- Carries one rotor of a small drone with its motor, and folds 116° against the fuselage.
- Datum: rotor axis; x outward along the arm, z up from its top face; mm.
- Hinge: fixed post, 4.0 diameter at its lower end and widening upward by 0.6° a side, at (-73.3, 5.5); free height z -8.6 to 2.1. A sprung nose that yields 0.65 bears at radius 5.0, z -3.4 to -1.6, at 211° from x with the arm open and 95° with it folded, and must hold both end positions.
- Motor: 7.0 x 16.5, along x at z -5.1, front face at x -9.9; two 0.6 leads run to the hinge. Its pinion, 3.84 across, lies at x -8.7 to -5.9 and drives a crown gear on the rotor shaft, radius 7.55, teeth up to z -6.3.
- Rotor shaft bushes: 3.0 x 2.0, lower faces at z -6.5 and -1.3.
- Pod cap: radius 9.4, seam at z -6.8, screws at (10.1, 0) and (-8.4, ±6.5). Bottom cover: screw at (-31, 0); its foam pad presses the motor upward.
- The rotor turns clockwise, which a raised dot marks. A propeller guard clips over two ribs on each side of the beam, at x -13.5 and -15.3.
- In folding, another rotor's hub, top at z -10.6, passes under the inner part.
- Lift 0.37 N, torque 4.7 mN m; 200,000 a year.

The motor and its leads go in from below, so I make the arm a channel open downward and mould it in ABS without slides. The beam is 11 mm wide and 10.5 mm deep with 1 mm walls.

Inboard, the lower edge steps up to z -8.6, which clears the passing hub by over 1 mm. The neck there is only 7 mm deep, so I give it 1.9 mm walls, a middle web and cross ribs against twist. Slots in those ribs pinch the leads.

The hinge sleeve uses the free height: 10.6 mm long, bored 4.12 mm. Its play lets the arm rock by 0.6°. The rim has one notch for each end position.

Two bulkheads hold the motor with 0.1 mm of play, and two saddles centre it. Six 2.6 mm holes above it let air in. One boss holds both bushes, bored 2.96 mm for a press fit, so they line up.

CAD program (CadQuery, mm):

```python
"""Front left arm."""

import math
import cadquery as cq

WALL = 1.0
DRAFT, RIB_DRAFT, SHUT_DRAFT = 1.0, 0.6, 3.0
PILOT_D = 1.1
BOSS_D = 3.4
BEAM_W, BEAM_H, NECK_W, NECK_TOP, NECK_BOTTOM = 11.0, 10.5, 10.0, -1.6, -8.6
ARM = dict(rotor=(77, -63), heading=-31, pivot=(17, -20.5), fold=116, beam=51, skew=2, deep=44, cover=34, knee=58, bend=8, brace=7)
SLEEVE_BORE = 4.12
SLEEVE_D = 6.4
SLEEVE_TOP = 2.0
NECK_WALL, NECK_WEB = 1.9, 1.8
WIRE_Y = 2.0
WIRE_PINCH = 1.05
WIRE_Z = -5.2
CAM_R, CAM_H = 5.0, 1.8  # rim of the root, greased, with a notch for open and one for folded
DETENT_FLANKS = (50, 45)  # of a nose: the one that holds the arm open, and the one that holds it folded
DETENT_LIFT, DETENT_PRELOAD, DETENT_LAND, NOTCH_LEAD = 0.65, 0.2, 0.5, 0.6
POD_R = 9.4
POD_SEAM = -6.8
POD_NOSE = -12.0
DOME = [(POD_R - 0.2, -1.6), (8.4, -1.2), (8.1, 0.1), (7.4, 0.4), (4.2, 1.1)]  # radius, z
LUG_D = 3.6
LUG_TOP = -2.2
LUGS = [(10.1, 0), (-8.4, 6.5), (-8.4, -6.5)]
POD_SHOULDER = [(-2.2, 8.9), (-6.2, 8.5), (-8.5, 8.1), (-10.6, 5.0), (-6.0, 5.0)]  # a flat web that ties a side lug to the drum and to the beam
CLIP_X, CLIP_D, CLIP_TOP = (-13.5, -15.3), 2.2, -4.6  # ribs that a propeller guard clips over
VENT_D, VENT_X, VENT_PITCH, VENT_Y = 2.6, -12.2, 4.8, 2.2
COVER_SCREW_X, COVER_SEAT_Z = -31.0, -8.1
MOTOR_D = 7.0
MOTOR_L = 16.5
MOTOR_X = -9.9
MOTOR_Z = -5.1
MOTOR_PLAY, BULKHEAD_BORE = 0.1, 4.4  # the can stops on a bulkhead at each end; the motor's shaft passes through the front one
SADDLES_X = (-14.6, -24.6)
PINION_X = (-8.7, -5.9)
BUSH_D = 3.0
BUSH_L = 2.0
BUSH_Z = (-6.5, -1.3)
PRESS = 0.04
MARK_D, MARK_H, MARK_R = 1.4, 0.25, 6.2  # a raised dot on each clockwise blade and on the pods that take them


def slope(degrees):
    return math.tan(math.radians(degrees))


def polar(radius, degrees, about=(0, 0)):
    return (about[0] + radius * math.cos(math.radians(degrees)), about[1] + radius * math.sin(math.radians(degrees)))


def outline(corners, inset=0.0, z=0.0):
    """A closed outline through corners (x, y, radius), moved inward by inset."""
    points = [cq.Vector(c[0], c[1], z) for c in corners]
    if sum(a.cross(b).z for a, b in zip(points, points[1:] + points[:1])) < 0:
        return outline(corners[::-1], inset, z)
    runs = []
    for k, corner in enumerate(corners):
        u, v = (points[k] - points[k - 1]).normalized(), (points[(k + 1) % len(points)] - points[k]).normalized()
        turn = math.atan2(u.cross(v).z, u.dot(v))
        inward = cq.Vector(0, 0, 1).cross(u + v).normalized()
        at = points[k] + inward * (inset / math.cos(turn / 2))
        if len(corner) < 3 or not corner[2]:
            runs.append([at])
            continue
        radius = max(corner[2] - math.copysign(1, turn) * inset, 0.2)
        reach, bulge = radius * abs(math.tan(turn / 2)), math.copysign(radius / math.cos(turn / 2) - radius, turn)
        runs.append([at - u * reach, at + inward * bulge, at + v * reach])
    edges = []
    for run, following in zip(runs, runs[1:] + runs[:1]):
        if len(run) > 1:
            edges.append(cq.Edge.makeThreePointArc(*run))
        edges.append(cq.Edge.makeLine(run[-1], following[0]))
    return cq.Wire.assembleEdges(edges)


def prism(corners, z0, z1, inset=0.0, draft=DRAFT):
    """The outline at z0, drawn to z1 and narrowing by the draft on its way."""
    wires = [outline(corners, inset, z0), outline(corners, inset + abs(z1 - z0) * slope(draft), z1)]
    return cq.Workplane(obj=cq.Solid.makeLoft(wires, True))


def rib(x0, x1, y0, y1, z0, z1):
    """A rib with its root at z0 and its tip at z1."""
    return prism([(x0, y0), (x1, y0), (x1, y1), (x0, y1)], z0, z1, draft=RIB_DRAFT)


def turned(profile, x=0.0, y=0.0):
    """A profile of (radius, z) revolved about the upright through x, y."""
    return cq.Workplane("XZ").polyline(profile).close().revolve(360, (0, 0, 0), (0, 1, 0)).translate((x, y, 0))


def post(x, y, d, z0, z1, draft=RIB_DRAFT):
    """A boss that is d across at z1, its tip, and thicker at z0."""
    return turned([(0, z0), (d / 2 + abs(z1 - z0) * slope(draft), z0), (d / 2, z1), (0, z1)], x, y)


def pin(x, y, d, z0, z1):
    return post(x, y, d, z0, z1, 0)


def band(line, width, radius=0):
    """The outline of a strip along a line of points; radius rounds the inside of its bends."""
    points, left, right = [cq.Vector(*p) for p in line], [], []
    for k, p in enumerate(points):
        u = (p - points[k - 1] if k else points[1] - p).normalized()
        v = (points[k + 1] - p).normalized() if k < len(points) - 1 else u
        turn = math.atan2(u.cross(v).z, u.dot(v))
        side = cq.Vector(0, 0, 1).cross(u + v).normalized() * (width / 2 / math.cos(turn / 2))
        bent = bool(radius) and abs(turn) > 1e-6
        left.append(((p + side).x, (p + side).y, bent * (radius + width * (turn < 0))))
        right.append(((p - side).x, (p - side).y, bent * (radius + width * (turn > 0))))
    return right + left[::-1]


def arm_pivot():
    """The pivot of a left arm, as the arm is drawn."""
    dx, dy = ARM["pivot"][0] - ARM["rotor"][0], ARM["pivot"][1] - ARM["rotor"][1]
    return polar(math.hypot(dx, dy), math.degrees(math.atan2(dy, dx)) - ARM["heading"])


pivot = arm_pivot()
neck_heading = math.degrees(math.atan2(-pivot[1], -ARM["knee"] - pivot[0]))


def at_pivot(shape, heading=neck_heading):
    """A shape drawn about the origin, turned to a heading and moved to the pivot."""
    return shape.rotate((0, 0, 0), (0, 0, 1), heading).translate((pivot[0], pivot[1], 0))


def neck_plan(past=0.0, into=3.0):
    """The neck, from past its pivot to a little way into the beam."""
    return band([polar(-past, neck_heading, pivot), (-ARM["knee"], 0), (into - ARM["beam"], 0)], NECK_W, ARM["bend"])


def nose_plan(inner, outer):
    """The flanks of the sprung nose that holds the arm, between two distances from the pivot, which is the origin."""
    way, tip = math.copysign(1, ARM["fold"]), CAM_R - DETENT_LIFT
    flanks = [[(-r, s * (DETENT_LAND / 2 + (r - tip) / slope(flank))) for r in (inner, outer)] for s, flank in zip((way, -way), DETENT_FLANKS)]
    return flanks[0] + flanks[1][::-1]


def beam(depth=0.0):
    """The beam's outer body, or the channel that lies depth inside it."""
    end, skew = ARM["beam"], ARM["skew"]
    plan = [(-end - skew, -BEAM_W / 2), (-4, -BEAM_W / 2), (-4, BEAM_W / 2), (skew - end, BEAM_W / 2)]
    return prism(plan, -BEAM_H - depth, -depth, depth - depth * slope(DRAFT))


def beam_ramp():
    """The slope from the beam's top down to the neck."""
    half = NECK_W / 2 - 0.2
    skew = ARM["skew"] * half / (BEAM_W / 2)
    root = 4 - ARM["beam"]
    wires = [
        outline([(-end - skew, -half), (root, -half), (root, half), (skew - end, half)], z=z)
        for end, z in ((ARM["beam"] + 1.6, NECK_TOP - 0.1), (ARM["beam"] - 0.5, -0.2))
    ]
    return cq.Workplane(obj=cq.Solid.makeLoft(wires, True))


def pod(depth=0.0):
    r = POD_R - depth
    if depth:
        return turned([(0, POD_SEAM - 1), (r + 0.02, POD_SEAM - 1), (r - 0.15, -1.5 - depth), (8.1 - depth, -1.3 - depth), (8 - depth, 0.4 - depth), (4.2, 1.1 - depth), (0, 1.1 - depth)])
    return turned([(0, POD_SEAM), (r, POD_SEAM), *DOME, (0, DOME[-1][1])])


def arm_room():
    return (
        beam(WALL)
        .intersect(rib(2.2 - ARM["beam"] + WALL, 5, -9, 9, -14, 2))
        .union(pod(WALL))
        .union(prism(neck_plan(2 + WALL, 6), NECK_BOTTOM - 3, NECK_TOP - NECK_WALL, NECK_WALL - 3 * slope(DRAFT)))
    )


def stepped_edge(deep, y0):
    rise = BEAM_H + NECK_BOTTOM
    edge = [(-120, NECK_BOTTOM), (-deep - 1.3 * rise, NECK_BOTTOM), (-deep, -BEAM_H), (POD_NOSE - 0.25, -BEAM_H), (POD_NOSE, POD_SEAM), (40, POD_SEAM)]
    return cq.Workplane("XZ", origin=(0, 40, 0)).polyline(edge + [(40, -40), (-120, -40)]).close().extrude(40 - y0)


def arm_underside():
    """All that lies under the arm's stepped lower edge. The folding rear hub passes under a front arm with over 1 to spare."""
    return stepped_edge(ARM["deep"], -40).union(stepped_edge(ARM["cover"], -2))


def root_relief():
    """Behind the pivot the root is open under its rim, for the wires."""
    return at_pivot(prism([(-8, -8), (0.5, -8), (0.5, 2), (2.7, 2), (2.7, 8), (-8, 8)], NECK_BOTTOM - 1, NECK_TOP - CAM_H, draft=SHUT_DRAFT))


def comb(half, thick, root):
    """A cross rib with the slot that pinches the leads, flared at its mouth."""
    slot = [(WIRE_Y + s * (WIRE_PINCH / 2 + more), z) for s in (1, -1) for more, z in ((0, WIRE_Z), (0.05, NECK_BOTTOM + 0.7), (0.4, NECK_BOTTOM - 0.1))[::s]]
    return rib(-thick / 2, thick / 2, -half, half, root, NECK_BOTTOM).cut(cq.Workplane("YZ").polyline(slot).close().extrude(2, both=True))


def neck_ribs():
    """A web from the sleeve to the cover's boss, and cross ribs that keep the open neck from twisting and hold the leads."""
    half = NECK_W / 2 - 0.7
    web = band([pivot, (-ARM["knee"], 0), (2 - ARM["beam"], 0)], NECK_WEB, ARM["bend"] + (NECK_W - NECK_WEB) / 2)
    cross = comb(half, NECK_WEB, NECK_TOP - 0.5)
    return (
        prism(web, NECK_TOP - 0.5, NECK_BOTTOM, draft=RIB_DRAFT)
        .union(rib(1.9 - ARM["beam"], COVER_SCREW_X, -0.6, 0.6, -0.5, COVER_SEAT_Z + 0.3))
        .union(at_pivot(rib(0.6, 2.4, -half, 0, NECK_TOP - 0.5, NECK_BOTTOM)))
        .union(at_pivot(cross.translate((ARM["brace"], 0, 0))))
        .union(cross.translate((1.4 - ARM["beam"], 0, 0)))
        .union(cross.translate((4.4 - ARM["knee"], 0, 0)))
        .union(comb(BEAM_W / 2 - 0.6, 1.1, -0.5).translate((9 - ARM["beam"], 0, 0)))
    )


def motor_seat(x0, x1, d):
    """A round seat for the motor, open downward."""
    return (
        cq.Workplane("YZ", origin=(x0, 0, 0))
        .moveTo(-d / 2, -BEAM_H - 1)
        .lineTo(-d / 2, MOTOR_Z)
        .threePointArc((0, MOTOR_Z + d / 2), (d / 2, MOTOR_Z))
        .lineTo(d / 2, -BEAM_H - 1)
        .close()
        .extrude(x1 - x0)
    )


def arm_root():
    root = pin(*pivot, 2 * CAM_R, NECK_TOP - CAM_H, NECK_TOP)
    root = root.cut(at_pivot(cq.Workplane(origin=(4, 0, NECK_TOP)).rect(7.8, 12).extrude(-CAM_H)))
    lead = math.copysign(NOTCH_LEAD, ARM["fold"])
    notch = (
        cq.Workplane(origin=(-DETENT_PRELOAD, 0, NECK_TOP))
        .polyline(nose_plan(CAM_R - DETENT_LIFT - 0.15, CAM_R + 0.5))
        .close()
        .extrude(-CAM_H)
    )
    for turn in (-lead, ARM["fold"] + lead):
        root = root.cut(at_pivot(notch, -ARM["heading"] - turn))
    return root


def arm_ribs():
    ribs = post(COVER_SCREW_X, 0, BOSS_D, -0.5, COVER_SEAT_Z)
    ribs = ribs.union(post(0, 0, BUSH_D + 2.1, 0.6, BUSH_Z[0] + 0.1))
    # bulkheads at both ends of the motor and two saddles
    back = MOTOR_X - MOTOR_L - MOTOR_PLAY
    for x, d, tip in ((MOTOR_X + 0.52, BULKHEAD_BORE, POD_SEAM), (back - 0.52, BULKHEAD_BORE, POD_SEAM), *((x, MOTOR_D, MOTOR_Z) for x in SADDLES_X)):
        ribs = ribs.union(rib(x - 0.52, x + 0.52, -BEAM_W / 2 + 0.6, BEAM_W / 2 - 0.6, -0.5, tip).cut(motor_seat(x - 1, x + 1, d)))
    # a rib that keeps the pinion on its shaft
    return ribs.union(rib(PINION_X[1] + 0.35, -2, -0.6, 0.6, 0.3, MOTOR_Z - 0.6))


def left_arm():
    body = beam().edges(">Z").chamfer(0.4)
    body = body.union(pod()).union(prism(neck_plan(0.2), NECK_BOTTOM, NECK_TOP)).union(beam_ramp())
    for x, y in LUGS:
        body = body.union(post(x, y, LUG_D - 0.15, POD_SEAM, LUG_TOP, DRAFT))
    shoulder = prism(POD_SHOULDER, POD_SEAM, LUG_TOP - 0.2)
    body = body.union(shoulder).union(shoulder.mirror("XZ"))
    outside = cq.Workplane(origin=(-20, 4.9, -12)).box(20, 4.1, 12, centered=False)
    for x in CLIP_X:
        clip = post(x, BEAM_W / 2 - 0.1, CLIP_D - 0.2, -BEAM_H, CLIP_TOP, DRAFT).intersect(outside)
        body = body.union(clip).union(clip.mirror("XZ"))
    body = body.cut(arm_room()).cut(arm_underside()).cut(root_relief())

    body = body.union(arm_root()).union(arm_ribs()).union(neck_ribs())
    body = body.union(post(*pivot, SLEEVE_D, NECK_TOP - 0.5, NECK_BOTTOM))
    body = body.union(post(*pivot, SLEEVE_D, NECK_TOP - 0.2, SLEEVE_TOP))
    mouth = SLEEVE_BORE / 2 + (SLEEVE_TOP - 0.3 - NECK_BOTTOM) * slope(RIB_DRAFT)
    body = body.cut(turned([(0, NECK_BOTTOM), (SLEEVE_BORE / 2, NECK_BOTTOM), (mouth, SLEEVE_TOP - 0.3), (mouth + 0.2, SLEEVE_TOP), (0, SLEEVE_TOP)], *pivot))
    body = body.cut(
        cq.Workplane(origin=(VENT_X - VENT_PITCH, 0, 0))
        .rarray(VENT_PITCH, 2 * VENT_Y, 3, 2)
        .circle(VENT_D / 2)
        .extrude(WALL + 0.1, both=True)
    )
    # seats of the two bushes, the lower with a lead-in, the upper under a shallow recess, and the pilot holes
    r, (low, high) = (BUSH_D - PRESS) / 2, BUSH_Z
    body = body.cut(turned([(0, low), (r + 0.3, low), (r, low + 0.4), (r, low + BUSH_L), (1.1, low + BUSH_L), (1.05, high), (r, high), (r, high + BUSH_L - 0.1), (2.7, high + BUSH_L - 0.1), (2.9, 1.2), (0, 1.2)]))
    for x, y in LUGS:
        body = body.cut(pin(x, y, PILOT_D, POD_SEAM, LUG_TOP - 0.7))
    return body.cut(post(COVER_SCREW_X, 0, PILOT_D - 0.08, COVER_SEAT_Z, -WALL - 0.1))


def dotted(shape, x, y, z):
    """The piece with the dot that marks what turns clockwise, on its face at the height z."""
    return shape.union(post(x, y, MARK_D, z - 0.4, z + MARK_H, 10))


result = dotted(left_arm(), -MARK_R, 0, 0.7)
```
